Our weighing cell reads a gram, 0.01 N, through four strain gauges on its back. Bare joints there would corrode if damp ever got into the housing. Define the protection that covers them.

Datum: the middle of the cell's back, y along the cell. The gauges, each 8 × 12 × 0.4 mm, are centred at x = ±6, y = ±17, and lie over webs that bend under load. Their wires run out to x = ±14. A well 34 mm square and 9 mm deep, with 6 mm corners, is centred at y = −47. It holds solder terminal, two resistors and the end of the lead. From y = 26.5 the back curves up to a mounting pad.

A plate lies 3 mm above the back and can come 0.3 mm nearer. The cover must not stiffen the webs noticeably. 300 a year, 5 to 35 °C.

A lid or a hard resin would bridge the bending webs and carry part of the load. Soft silicone follows them, and it bonds to aluminium, foil and cable alike. It is poured in place, so it fills the well round every wire and needs no mould, only a dam of tape.

The pour fills the well to its 9 mm depth and runs on over the gauges as a layer 1.5 mm thick. That leaves 1.1 mm over the foils. With the plate 0.3 mm down, 1.2 mm of air remains above it.

The layer is 34 mm wide, as wide as the well, which covers the wires at 14 mm. It runs from the well's far edge to y = 26, 3 mm past the last gauges and just short of the curve. The whole pour takes about 14 cm³.

The part in CadQuery (millimetres):

```python
"""Cell potting. Soft silicone over gauges, wires, resistors, terminal and the lead's end, so that no joint lies open to water"""

import cadquery as cq

SIDES = (1, -1)
CELL_EYE_Y = 17
GAUGE, GAUGE_T, GAUGE_X, SPAN_RESISTOR = (8, 12), 0.4, 6, (5, 10)
BRIDGE_PADS, PAD_H = [(u * 4, v * 5) for u, v in ((-1, 1), (1, 1), (1, -1), (-1, -1))], 1.4  # supply +, signal -, supply -, signal +
WELL, WELL_R, WELL_Y, WELL_DEEP, POTTING_T = 34, 6, -47, 9, 1.5

GAUGE_SEATS = [(u * GAUGE_X, v * CELL_EYE_Y, 0) for u in SIDES for v in SIDES]
TERMINAL_SEAT = (0, WELL_Y + 4, -WELL_DEEP)
RESISTOR_SEATS = [(side * 12.5, WELL_Y + 4, -WELL_DEEP) for side in (-1, 1)]


def foil(size):
    """A strain gauge, or a nickel resistor in the bridge's supply, which makes up for the cell's softening with heat"""
    return cq.Workplane("XY").rect(*size).extrude(GAUGE_T)


def make_bridge_terminal():
    """Four solder pads in the cell's well, the corners of the gauges' bridge"""
    pads = cq.Workplane("XY").pushPoints(BRIDGE_PADS).circle(2).extrude(PAD_H)
    return cq.Workplane("XY").rect(16, 20).extrude(GAUGE_T).edges("|Z").fillet(1).union(pads)


start, end = WELL_Y - WELL / 2, CELL_EYE_Y + GAUGE[1] / 2 + 3
well = cq.Workplane("XY").center(0, WELL_Y).rect(WELL, WELL).extrude(-WELL_DEEP).edges("|Z").fillet(WELL_R)
potting = (
    cq.Workplane("XY")
    .center(0, (start + end) / 2)
    .rect(WELL, end - start)
    .extrude(POTTING_T)
    .edges("|Z")
    .fillet(WELL_R)
    .union(well)
)
for piece, places in ((foil(GAUGE), GAUGE_SEATS), (foil(SPAN_RESISTOR), RESISTOR_SEATS), (make_bridge_terminal(), [TERMINAL_SEAT])):
    for place in places:
        potting = potting.cut(piece.translate(place))

result = potting
```
